- Rear half of a sealed camera housing that tilts between two fork arms.
- Datum: the tilt axis, in the middle between the arms.
- Front half: joins at a plane 13 mm ahead of the axis. It is 78 mm high and 56 mm wide there. Its seal groove ends at a slot-shaped outline of 68.4 × 44.4 mm. Four M2.5 screws come through it at ±23.5 mm across and ±19 mm up, with 5 mm left for thread.
- Camera block inside: 30 mm wide, 34 mm high, reaching 29.5 mm behind the axis.
- Trunnions: one a side, with a flange of 22.9 × 3 mm, a 9.92 mm journal that goes 5 mm deeper and carries an O-ring, and three M2 screws on a 17 mm circle.
- Arms: inner faces 57 mm apart.
- A fixed block stands 48 mm behind the axis. The shell must pass it over ±105°.
- 10 m of water; 300 a year.

What limits this shell is the block behind it. Reaching 35 mm back and 39 mm up, a square corner would swing at √(35² + 39²) = 52 mm and strike at 48. Rear corners of 15 mm radius bring that down to 47 mm.

- **Section:** a 78 mm circle cut to 56 mm wide, flush with the front half, with 0.5 mm to each arm.
- **Room:** a slot 62 mm high and 38 mm wide, inside the seal's path. It ends 30 mm behind the axis, 0.5 mm past the camera block, and leaves a 5 mm rear wall.
- **Sides:** 9 mm thick. That is enough to sink the trunnion's flange by its full 3 mm and still have 6 mm of bore for the journal and its O-ring.
- **Top:** a shallow recess, 28 × 13 mm, leaves 3 mm over the room.

It is milled from 6061-T6, which gives a flat seal face at the seam, then tumbled and anodised black.

CAD program (build123d, mm):

```python
"""Camera shell."""

from math import cos, radians, sin
from typing import NamedTuple
from build123d import *

SUB, KEEP = Mode.SUBTRACT, Mode.INTERSECT
DOWN = (Align.CENTER, Align.CENTER, Align.MAX)
FORE = (-1, 0, 0)
TOP = (0, 0, 1)
BOTH = (-1, 1)


def at(x, y, z, way=TOP):
    """A place whose z axis points that way."""
    return Plane((x, y, z), x_dir=(0, 1, 0) if way[0] and not way[2] else Vector(0, 1, 0).cross(Vector(way)) if way[0] else (1, 0, 0), z_dir=way).location


def polar(r, angle):
    return r * cos(radians(angle)), r * sin(radians(angle))


class Screws(NamedTuple):
    """A set of like screws. places: under the heads; grip: from there to the tapped face."""
    standard: str
    d: float
    length: float
    grip: float
    places: list

    def seen_from(self, frame):
        return self._replace(places=[frame.inverse() * p for p in self.places])

    def on(self, *frames):
        return self._replace(places=[f * p for f in frames for p in self.places])


CAP = "ISO4762"
PITCH = {1.6: 0.35, 2: 0.4, 2.5: 0.45, 3: 0.5, 4: 0.7, 5: 0.8, 6: 1, 8: 1.25, 10: 1, 12: 1.5, 16: 1, 30: 1.5, 36: 1}
FORK_SIDES = (Rot(90, 0, 0), Rot(-90, 0, 0))
CAMERA_X = (-39, 35)
CAMERA_SEAM = -13
CAMERA_R = 39
CAMERA_HALF = 28
CAMERA_ROOM = (38, 62)
TRUNNION_SEAT, TRUNNION_D, TRUNNION_FLANGE = 25, 10, 23
TRUNNION_SCREWS = Screws(CAP, 2, 4, 1, [at(*polar(8.5, a), TRUNNION_SEAT + 1) for a in (60, 180, 300)])
BEZEL_SCREWS = Screws(CAP, 2.5, 20, 15, [at(CAMERA_SEAM - 15, y * 23.5, z * 19, FORE) for y in BOTH for z in BOTH])


def holes(places, d, deep):
    with Locations(*places):
        Cylinder(d / 2, deep, align=DOWN, mode=SUB)


def stepped(places, *points):
    """A stepped hole through (radius, depth) at each place."""
    half = Plane.XZ * profile((0, -points[0][1]), *((r, -deep) for r, deep in points), (0, -points[-1][1]))
    with Locations(*places):
        add(Solid.revolve(half.face(), 360, Axis.Z), mode=SUB)


def seats(places, d, deep, lead=0.4):
    """Bores with a lead-in."""
    stepped(places, (d / 2 + lead, 0), (d / 2, lead), (d / 2, deep))


def tapped(places, d, engaged):
    """Blind threads, with room for the tap's lead and the drill's run."""
    core, thread, drilled = (d - PITCH[d]) / 2, engaged + 1.5 * PITCH[d], engaged + 3.2 * PITCH[d]
    stepped(places, (d / 2, 0), (d / 2, thread), (core, thread), (core, drilled))


def taps_for(screws, through=0):
    mouths = [p * Pos(0, 0, -screws.grip) for p in screws.places]
    if through:
        holes(mouths, screws.d, through)
    else:
        tapped(mouths, screws.d, screws.length - screws.grip)


def slab(x, y, z, r=0, mode=Mode.ADD):
    """A block between those limits, with upright corners of radius r."""
    with BuildSketch(Plane.XY.offset(min(z))) as plan:
        with Locations((sum(x) / 2, sum(y) / 2)):
            RectangleRounded(x[1] - x[0], y[1] - y[0], r) if r else Rectangle(x[1] - x[0], y[1] - y[0])
    extrude(plan.sketch, abs(z[1] - z[0]), mode=mode)


def prism(plane, outline, start, end, mode=Mode.ADD):
    """An outline on a plane, drawn out between two heights above it."""
    extrude(plane.offset(start).location * outline, end - start, dir=plane.z_dir, mode=mode)


def profile(*points):
    """A polygon of (x, y) or (x, y, corner radius)."""
    with BuildSketch() as sketch:
        with BuildLine():
            Polyline(*(p[:2] for p in points), close=True)
        make_face()
        for x, y, r in (p for p in points if len(p) == 3):
            fillet(sketch.vertices().sort_by_distance((x, y, 0))[0], r)
    return sketch.sketch


def camera_section(r=CAMERA_R):
    with BuildSketch() as sketch:
        Circle(r)
        Rectangle(2 * CAMERA_HALF, 2 * CAMERA_R + 2, mode=KEEP)
    return sketch.sketch


def camera_room():
    with BuildSketch() as sketch:
        SlotOverall(CAMERA_ROOM[1], CAMERA_ROOM[0], rotation=90)
    return sketch.sketch


rear = CAMERA_X[1]
with BuildPart() as part:
    prism(Plane.YZ, camera_section(), CAMERA_SEAM, rear)
    prism(Plane.XZ, profile((CAMERA_SEAM, -40), (rear, -40, 15), (rear, 40, 15), (CAMERA_SEAM, 40)), -30, 30, KEEP)
    prism(Plane.YZ, camera_room(), CAMERA_SEAM, rear - 5, SUB)
    slab((-3, 25), (-6.5, 6.5), (CAMERA_R - 5, CAMERA_R), 2.2, SUB)
    for side in FORK_SIDES:
        holes([side * Pos(0, 0, CAMERA_HALF)], TRUNNION_FLANGE, CAMERA_HALF - TRUNNION_SEAT)
        seats([side * Pos(0, 0, TRUNNION_SEAT)], TRUNNION_D, 7, 0.3)
        taps_for(TRUNNION_SCREWS.on(side))
    taps_for(BEZEL_SCREWS)

result = part.part
```
